This output gear turns the crank that tilts a robot's upper arm, with a rated 790 N m and peaks of up to 1,700 N m both ways, and a 10 mm cable bundle must pass through its middle; we build 500 a year. From the face where the crank bolts on, taper roller bearings of 100 mm bore span 21 to 46 and 106 to 131 mm, each preloaded from outside by a shim and a sleeve with an O-ring, together 14 mm long, which a 2.5 mm snap ring holds, and the driving pinion (17 teeth, module 2, 20°, 147 mm away) spans 53 to 83 mm. The crank has a spigot of 53.85 mm, 7 mm long, and eleven M10 threads and a 10 mm pin hole on a 78 mm circle, but it sits inside the arm's fork, where no tool reaches, so it must be tightened from the far end, 152 mm away.

Gear and shaft are one piece of 42CrMo4, so no joint has to carry 1,700 N m between them. The 130 teeth are 28 mm wide, inside the pinion's 30 mm, on a 12 mm web. At 1,700 N m they carry 13 kN, which presses their flanks with about 1,600 MPa, about twice what tempered 42CrMo4 bears for long. So flanks and roots must be induction-hardened, to 50 HRC or more. Such flanks bear about 1,150 MPa for long, and the rated 790 N m presses them with 1,600 × √(790 / 1,700) = about 1,100 MPa. The full 1,700 N m they bear only some hundred thousand times on each tooth, so it must stay a rare peak.

The shaft is 100 mm outside for the bearings and 54 mm inside for the crank's spigot and the cables. Torsion is only about 10 MPa, which leaves metal for eleven 11 mm holes right through its wall. Long screws, M10 × 180 of class 12.9, pass from the far end into the crank; class 8.8 would hold only about 1.5 kN m. At about 45 kN each and a friction of 0.12 they hold 11 × 45 × 0.12 × 0.039 = 2.3 kN m. The holes are drilled from both ends to meet in the middle. A 10 mm pin hole at the crank's end sets the angle.

Snap-ring grooves of 97 mm take the preload. The shaft's ends and the inner edge of each groove have 20° ramps, 0.6 mm deep, so that the sleeves' O-rings slide over them uncut.

The model, in CadQuery:

```python
"""Crank gear. z runs along the shaft; the face where the crank bolts on is at z = -31, so the brief's distances from it are z + 31."""

import math
import cadquery as cq

JOURNAL_PRESS = 0.01
RING_RAMP = 0.6, 20  # lead-in for an O-ring, ISO 3601-2, its edges polished round: depth, angle
CLEAR = {3: 3.4, 4: 4.5, 5: 5.5, 6: 6.6, 8: 9, 10: 11, 12: 13.5, 16: 17.5}
BEARINGS = {  # bore, outside, width, grams, kind
    "32920": (100, 140, 25, 1150, "taper roller bearing"),
}
# module, pinion, wheel, play
MAIN_STAGES = (1, 23, 91, 0.07), (1.5, 17, 87, 0.07), (2, 17, 130, 0.08)  # from the motor to this gear: 154.8 to 1; the last stage is this gear and its pinion
PRESSURE_ANGLE = 20


def polar(r, angle):
    return r * math.cos(math.radians(angle)), r * math.sin(math.radians(angle))


def ring(r, count):
    return [polar(r, 360 * k / count) for k in range(count)]


CASE_SEAT_Z = 15
LID_SEAT_Z = 75
SHAFT_BORE = 54
SHAFT_ENDS = (-31, 121)
SLEEVE_WIDTH = 14
CIRCLIP = (97, 104, 2.5)
HUB_PIN, *HUB_SCREWS = ring(39, 12)
OUTPUT_TEETH = (23, 51)


def tip_d(module, count):
    return module * (count + 2)


def gap_half_angle(module, count, thinning, r):
    """Half the angle of the gap between two involute teeth, at radius r."""
    alpha = math.radians(PRESSURE_ANGLE)
    local = math.acos(min(module * count / 2 * math.cos(alpha) / r, 1))
    tooth = (math.pi / 2 - thinning / module) / count + math.tan(alpha) - alpha - math.tan(local) + local
    return math.degrees(math.pi / count - tooth)


def hob(m, count, thinning, start, end):
    """Cuts involute teeth round z, with a tooth on +x."""
    root, top = m * (count / 2 - 1.25), tip_d(m, count) / 2 - 0.01
    radii, pitch = (root, 0.55 * root + 0.45 * top, top), 360 / count

    def flank(gap, side):
        return [polar(r, (gap + 0.5) * pitch + side * gap_half_angle(m, count, thinning, r)) for r in radii]

    tool = cq.Workplane("XY", origin=(0, 0, start)).circle(top + 1).moveTo(*flank(0, -1)[2])
    for gap in range(count):
        falling, rising = flank(gap, -1), flank(gap, 1)
        tool = (
            tool.threePointArc(falling[1], falling[0])
            .lineTo(*rising[0])
            .threePointArc(rising[1], rising[2])
            .threePointArc(polar(top, (gap + 1) * pitch), flank(gap + 1, -1)[2])
        )
    return tool.close().extrude(end - start, combine=False)


def output_gear():
    """The final gear, in one with its hollow shaft; either end takes a hub. Ramps lead each sleeve's O-ring onto the shaft, and out of the circlip's groove again."""
    (module, _, wheel, play), (start, end) = MAIN_STAGES[2], OUTPUT_TEETH
    (low, high), (groove_d, _, thick) = SHAFT_ENDS, CIRCLIP
    bore, _, width, *_ = BEARINGS["32920"]
    first, second = CASE_SEAT_Z - width - SLEEVE_WIDTH, LID_SEAT_Z + width + SLEEVE_WIDTH
    inner, journal, groove, tip = SHAFT_BORE / 2, (bore + JOURNAL_PRESS) / 2, groove_d / 2, tip_d(module, wheel) / 2
    depth = RING_RAMP[0]
    run = depth / math.tan(math.radians(RING_RAMP[1]))
    profile = [
        (inner, low + 2), (inner + 2, low),
        (journal - depth, low), (journal, low + run),
        (journal, first - thick), (groove, first - thick), (groove, first + 0.15),
        (journal - depth, first + 0.15), (journal, first + 0.15 + run),
        (journal, start), (56, start), (64, 31), (111, 31), (115, start), (tip, start),
        (tip, end), (115, end), (111, 43), (64, 43), (56, end), (journal, end),
        (journal, second - 0.15 - run), (journal - depth, second - 0.15),
        (groove, second - 0.15), (groove, second + thick), (journal, second + thick),
        (journal, high - run), (journal - depth, high),
        (inner + 2, high), (inner, high - 2),
    ]
    blank = cq.Workplane("XZ").polyline(profile).close().revolve(360, (0, 0, 0), (0, 1, 0))
    return blank.cut(hob(module, wheel, play / 2, start, end))


def crank_gear():
    """The gear above, with holes for the crank's screws right through its shaft in place of the threads, and a pin hole at the crank's end only."""
    low, high = SHAFT_ENDS
    return (
        output_gear()
        # crank screws
        .copyWorkplane(cq.Workplane("XY", origin=(0, 0, high)))
        .pushPoints(HUB_SCREWS)
        .hole(CLEAR[10])
        # roll pin
        .copyWorkplane(cq.Workplane("XY", origin=(0, 0, low)))
        .pushPoints([HUB_PIN])
        .circle(10 / 2)
        .cutBlind(14)
    )


result = crank_gear()
```
